A shaker's tube holder circles at 1 mm radius, at up to 1,400 rpm, and is fed by a lead 4.5 mm thick. To change the holder, the user lifts it 50 mm and unplugs it. A guide on the moving platform underneath has to manage the lead. Points are x/y in mm from the platform's centre.
- Platform: M3 threads at -52.5/-24 and -52.5/12, with spacers 7 across and 12.7 high.
- Plug: above -63/0, and clearly thicker than the lead. When loose, it must stay up within reach.
- Lead: it hangs in a loop below the plug, then rises to -75.5/-31 and must be held there, so that the loop orbits with the holder and only the length down to the fixed floor flexes. The loop must pay out freely when the holder is lifted.
- Room: x from -92 to -41, and up to 21 above the platform.
- 2,000 guides a year.

The lead must slide at one point and be held fast at another. A flat plate does both, cut by laser from 3 mm acetal, which is slippery. Tumbling breaks the edges that the lead rubs on.

The plate is 30 x 60 mm and forms a fork. Its slot is 6 mm wide: the 4.5 mm lead runs through, and the loose plug stays on top. The slot starts at y -11, passes under the plug and is open at the rear edge, so the lead goes in sideways with its plug already fitted. The prongs are 12 mm wide and carry the plug on both sides.

A 4 mm hole at -71/-31 lies 7 mm from the plate's outer edge. A cable tie goes through it and round that edge, and holds the lead between them at x -75.5. From there down, the lead takes up the orbit by bending.

Two 3.4 mm holes over the platform's threads take the M3 screws. Corners are rounded to 3 mm.

The part in CadQuery (millimetres):

```python
"""Lead guide. It orbits with the tube holder. The lead is tied to it, and its slack slides through the fork, on which the loose plug stands.

x and y run from the platform's centre; z = 0 is the plate's underside, 12.7 above the platform."""

import cadquery as cq

GUIDE = (30, 60)
GUIDE_AT = (-63, -8)
GUIDE_T = 3
GUIDE_SLOT = 6
BAR_X = -52.5
GUIDE_TIE = (-75.5, -31)
GUIDE_SCREWS = [(BAR_X, -24), (BAR_X, 12)]
HEADER_X = -63

result = (
    cq.Workplane("XY")
    .center(*GUIDE_AT)
    .rect(*GUIDE)
    .extrude(GUIDE_T)
    .faces(">Z")
    .workplane(origin=(0, 0, 0))
    .pushPoints([(HEADER_X, 10)])
    .slot2D(36 + GUIDE_SLOT, GUIDE_SLOT, 90)
    .cutThruAll()
    .edges("|Z")
    .edges("<Y or >Y")
    .fillet(3)
    .faces(">Z")
    .workplane(origin=(0, 0, 0))
    .pushPoints(GUIDE_SCREWS)
    .hole(2 * 1.7)
    .faces(">Z")
    .workplane(origin=(0, 0, 0))
    .pushPoints([(GUIDE_TIE[0] + 4.5, GUIDE_TIE[1])])  # for the tie
    .hole(2 * 2)
)
```
